- Holds five brake calipers at a mine truck's front wheel, and sits in the load path between knuckle and spindle.
- Datum: the wheel's axis.
- Inboard: the knuckle plate, upright, 330 mm to each side at axle height, 230 mm at 720 mm above. Below the axle it reaches 480 mm to the rear from 400 to 850 mm down, and 330 to 250 mm to the front.
- Outboard: the spindle's collar, 600 mm across, bore 300 mm.
- Brake disc: 1,240 mm across, its near face 100 mm outboard of the carrier. The calipers grip it at about radius 555 mm. Twenty M36 bolt heads, 22.5 mm high, stand on that face at radius 405 mm.
- Each caliper covers radii 490 to 720 mm, is 270 mm wide with corners of 40 mm radius, and has two M36 threads at 660 mm out, 75 mm to each side. Its bolts are 90 mm long and enter from inboard.
- Two 16 mm brake hoses pass through at radius 560 mm. An M12 speed sensor sits at radius 540 mm; it enters from inboard and has 20 mm of thread.
- Loads: 1.0 MN of wheel load 645 mm outboard, double over rocks; 130 kN of drag on each caliper.
- Room: 1,500 mm across.
- 100 a year.

The main question is where five calipers fit while their bolts can still be reached from inboard. The knuckle plate covers the top and bottom, so the calipers go to the sides: three on one at 30° steps, two on the other 40° apart. At 30° neighbours clear each other by about 11 mm, so that is the tightest step.

The carrier is a disc of 1,440 mm, as wide as the calipers reach, plasma cut from 50 mm S355 plate. It is welded between knuckle plate and collar, and the wheel's load crosses it there. Over rocks that pulls at the plate through its thickness, with about 4.6 kN on each millimetre of weld round the collar, and plain S355 can tear in layers under it. So the plate is ordered in quality Z35 to EN 10164. A 90 mm bolt through 50 mm leaves 40 mm of thread in the caliper.

Two M36 bolts hold about 160 kN at a friction of 0.14, or 80 kN each. That isn't enough: the 130 kN of drag pulls 105 mm inside the bolts, so each must hold 65 kN along the drag and 91 kN across it, 112 kN together. At that friction the calipers slip in their 39 mm holes and load the bolts in shear. So the five caliper seats are blasted and masked from paint, and the same is asked of the calipers' designer for their feet. That gives a friction of at least 0.3, which holds 170 kN a bolt. The 300 mm bore matches the collar. Two 30 mm holes pass the hoses, and one M12 thread takes the sensor. At the brief's radius of 540 mm a sensor with 20 mm of thread can't read the wheel: its tip ends inside the plate, 130 mm short of a smooth part of the disc. So the thread departs from the brief and sits at radius 405 mm, 5° above level on the rear side, where it faces the disc's bolt heads between two calipers and clears the knuckle plate. The sensor's designer is asked for a long M12 sensor that reaches 126 mm from the inboard face, 2 mm short of the heads, and for a cable that ends there.

The part in OpenSCAD (millimetres):

```openscad
// Caliper carrier, lying flat: z is the wheel's axis, x points to the truck's rear and y up.
// S355 plate of quality Z35 to EN 10164; the calipers' seats are blasted and masked from paint.

$fn = 360;

CLEARANCE_36 = 39;

CARRIER_T = 50;
CARRIER_D = 1440;
FRONT_BORE = 300;
FRONT_CALIPERS = [-15, 25, 150, 180, 210];
FRONT_CALIPER_R = 660;
CALIPER_BOLT_Y = 75;

// The speed sensor faces the heads of the disc's bolts, between the two rear calipers
SPEED_SENSOR_R = 405;
SPEED_SENSOR_ANGLE = 5;
SPEED_SENSOR_D = 12;

BRAKE_PORTS_R = 560;
BRAKE_PORTS_D = 30;
BRAKE_PORTS = [FRONT_CALIPERS[1], FRONT_CALIPERS[3]];

module polar(radius, angle) {
    rotate(angle) translate([radius, 0]) children();
}

module caliper_bolts(radius) {
    for (s = [-1, 1])
        translate([radius, s * CALIPER_BOLT_Y]) circle(d = CLEARANCE_36);
}

module caliper_carrier() {
    linear_extrude(height = CARRIER_T)
        difference() {
            circle(d = CARRIER_D);
            circle(d = FRONT_BORE);
            for (a = FRONT_CALIPERS)
                rotate(a) caliper_bolts(FRONT_CALIPER_R);
            for (a = BRAKE_PORTS)
                polar(BRAKE_PORTS_R, a) circle(d = BRAKE_PORTS_D);
            polar(SPEED_SENSOR_R, SPEED_SENSOR_ANGLE) circle(d = SPEED_SENSOR_D);
        }
}

caliper_carrier();
```
